A hot water urn is carried by two of these, and each also locks the lid. Radii are from the urn's axis, heights from the top edge of its shell.

- Tank wall: 95.6 outside radius, two M4 screws from inside at -19 and -7, each reaching 7 past the wall.
- Shell: 105 outside radius, 0.4 thick, 11 holes on the same centres. It must not be squeezed.
- Tank collar: radius 107, with a bead of 109.8 up to +18.
- The lid's catch has a body of radius 114 and a tongue out to 119.3, from +14.6 to +17.3, 54 wide. It turns in clockwise through 35° and must stop centred. A sprung tooth on it, 1.4 high with 30° flanks, sits 8.5° anticlockwise of its middle and needs a notch.
- Lift: 50 N. Fingers must stay off hot metal.
- Within radius 162.
- Steam and wiping; 40,000 a year.

Glass-filled nylon stays stiff near steam and moulds in one piece, with one slide for the wall side.

A pad 63 mm wide lies on the shell. Two bosses about 10 mm across go through the shell's holes to the tank, so the screws clamp the tank's wall and leave the shell alone. They hold brass M4 inserts. With 50 N at the grip's outer edge, 50 mm from the tank, the lower screw pulls at most 2,520 / 12 = 210 N.

The grip reaches 146 mm radius and is 68 mm wide. It is hollow below with walls of 2 to 3 mm, and leaves 29 mm in front of the pad for fingers.

The tongue runs in a groove 3.9 mm high, so it has 0.6 mm of play above and below. The lip over it starts at about 114.7 mm radius and covers 4.6 mm of the tongue. The groove is open on the anticlockwise side and closed on the other, which makes the stop. A notch in its back takes the tooth.

The model, in CadQuery:

```python
"""Handle. About the urn's axis; z = 0 is the underside of the grip, 4 above the shell's top edge.

The constants ending in _Z and _ZS are heights above the table, where that edge is at 331.
"""

import math
import cadquery as cq

TANK_R = 95
TANK_T = 0.6
COLLAR_R = 107
SHOULDER_Z = 331
SHELL_R = 105
INSERT_D = 5
INSERT_L = 8
SPIGOT_D = 10
CATCH_R = 114
TONGUE_R = 119.3
TONGUE_W = 54
TONGUE_Z = 348.3
TONGUE_T = 2.7
TRACK_PLAY = 0.6
TOOTH_H = 1.4
TOOTH_ANGLE = 8.5
TOOTH_FLANK = 30
WIDTH, HANDLE_Z, HANDLE_X, HANDLE_W, HANDLE_WALL = 292, 335, 104, 68, 2.5
PAD_W, PAD_H, GROOVE_Y = 63, 32, 8
HANDLE_SCREW_ZS = (312, 324)
TRACK_R, TRACK_TOP = TONGUE_R + TRACK_PLAY, TONGUE_Z + TRACK_PLAY - HANDLE_Z
TRACK_LOW = TRACK_TOP - TONGUE_T - 2 * TRACK_PLAY


def outline(*corners):
    """A flat shape through corners (x, y) or (x, y, radius)."""
    points = [corner[:2] for corner in corners]
    shape = cq.Sketch().polygon(points + points[:1])
    for x, y, radius in [corner for corner in corners if len(corner) == 3]:
        shape = shape.vertices(cq.selectors.NearestToPointSelector((x, y, 0))).fillet(radius).reset()
    return shape


def turned(*corners):
    """Revolves an outline of (radius, height) about the urn's axis."""
    return cq.Workplane("XZ").placeSketch(outline(*corners)).revolve(360, (0, 0, 0), (0, 1, 0))


def crown(arc, foot, drop=0):
    """A quarter turn about the urn's axis, around +x, under an arc of three points (radius, height) that is lowered by drop."""
    points = [(r, z - drop) for r, z in arc]
    return (
        cq.Workplane("XZ")
        .moveTo(*points[0])
        .threePointArc(points[1], points[2])
        .lineTo(*foot)
        .lineTo(arc[0][0], foot[1])
        .close()
        .revolve(90, (0, 0, 0), (0, 1, 0))
        .rotate((0, 0, 0), (0, 0, 1), -45)
    )


def oval(x, a, b, z0, z1, draft, rotation=0):
    """An elliptic post at x, from z0 to z1, that narrows upward by draft."""
    return (
        cq.Workplane("XY", origin=(x, 0, z0))
        .ellipse(a, b, rotation)
        .workplane(offset=z1 - z0)
        .ellipse(a - draft, b - draft, rotation)
        .loft()
    )


def tooth(height, play=0):
    """The detent's tooth, extruded to height."""
    root, tip, half = TONGUE_R - 0.3, TONGUE_R + TOOTH_H + play, 0.5 + play / 3
    foot = half + (tip - root) / math.tan(math.radians(TOOTH_FLANK))
    return (
        cq.Workplane("XY")
        .polyline([(root, -foot), (tip, -half), (tip, half), (root, foot)])
        .close()
        .extrude(height)
        .rotate((0, 0, 0), (0, 0, 1), TOOTH_ANGLE)
    )


def handle_cores():  # room for the urn and the catch, the pad's hollow, and the bayonet's track with its stop and notch
    half, low, shoulder = PAD_W / 2 - HANDLE_WALL, 2.2 - PAD_H, SHOULDER_Z - HANDLE_Z
    room = turned((0, -2 * PAD_H), (SHELL_R, -2 * PAD_H), (SHELL_R, shoulder - 1.5), (COLLAR_R + 0.3, shoulder), (COLLAR_R + 0.3, TRACK_LOW - 0.3),
                  (CATCH_R + TRACK_PLAY, TRACK_LOW - 0.15), (CATCH_R + TRACK_PLAY + 0.5, 2 * PAD_H), (0, 2 * PAD_H))

    window = outline((2 - half, low, 8), (half - 2, low, 8), (half + 0.5, TRACK_LOW - 2.3, 2), (-half - 0.5, TRACK_LOW - 2.3, 2))
    hollow = turned((0, low - 1), (110.4, low - 1, 3), (114.5, 0), (114.7, TRACK_LOW), (0, TRACK_LOW)).intersect(
        cq.Workplane("YZ", origin=(90, 0, 0)).placeSketch(window).extrude(30, taper=1)
    )

    stop = (
        cq.Workplane("XY")
        .polyline([(0, -TONGUE_W / 2 - 1.2), (TRACK_R, 0.04 - TONGUE_W / 2), (WIDTH, TRACK_R), (0, TRACK_R)])
        .close()
        .extrude(PAD_H)
    )
    groove = (
        cq.Workplane("XY")
        .circle(TRACK_R)
        .extrude(PAD_H)
        .union(tooth(PAD_H, 0.3))
        .intersect(stop)
        .intersect(turned((0, TRACK_LOW - 2.4), (TRACK_R + 2, TRACK_LOW), (TRACK_R + 2, TRACK_TOP - 0.1), (0, TRACK_TOP + 1.8)))
    )
    return room, hollow, groove


arc, reach, wall, half = [(90, 17), (120, 17), (150, 5.5)], WIDTH / 2 - HANDLE_X, HANDLE_WALL, PAD_W / 2
handle = oval(HANDLE_X, reach, HANDLE_W / 2, 0, 20, 1.2, 180).intersect(crown(arc, (150, 0)))
handle = handle.faces(">Z").edges(">X").fillet(3)

# two grip grooves
grooves = (
    cq.Workplane("XY")
    .pushPoints([(137, -GROOVE_Y), (137, GROOVE_Y)])
    .slot2D(34, 2.5)
    .extrude(20)
    .cut(crown(arc, (151, -1), 1))
)
handle = handle.cut(grooves)

# the pad on the wall, and the bead along the lip
front = outline((2 - half, -PAD_H, 10), (half - 2, -PAD_H, 10), (half, 0), (half - 1.5, 19), (1.5 - half, 19), (-half, 0))
pad = turned((SHELL_R - 1, -PAD_H), (113, -PAD_H, 6), (117, 0), (116.7, 19, 1), (SHELL_R - 1, 19)).intersect(
    cq.Workplane("YZ").placeSketch(front).extrude(WIDTH)
)
handle = handle.union(pad)
for core in handle_cores():
    handle = handle.cut(core)

# finger hollow
finger = (
    oval(HANDLE_X, reach - wall, HANDLE_W / 2 - wall - 0.5, 0, 20, 1.2, 180)
    .intersect(crown(arc, (150, 0), wall + 0.5))
    .cut(turned((0, 0), (117, 0), (117.3, TRACK_LOW - wall), (TRACK_R + wall, TRACK_LOW - wall), (TRACK_R + wall + 0.2, 20), (0, 20)))
)
handle = handle.cut(finger)

for z, length in zip(HANDLE_SCREW_ZS, (17, 18.5)):  # spigots
    base, outward = cq.Vector(TANK_R + TANK_T, 0, z - HANDLE_Z), cq.Vector(1, 0, 0)
    handle = (
        handle.union(cq.Workplane(obj=cq.Solid.makeCone(SPIGOT_D / 2 - 0.2, SPIGOT_D / 2 + 0.1, length, base, outward)))
        .cut(cq.Workplane(obj=cq.Solid.makeCylinder(INSERT_D / 2, INSERT_L + 1, base, outward)))
        .cut(cq.Workplane(obj=cq.Solid.makeCone(2.3, 2.1, length - 1, base, outward)))
    )

result = handle
```
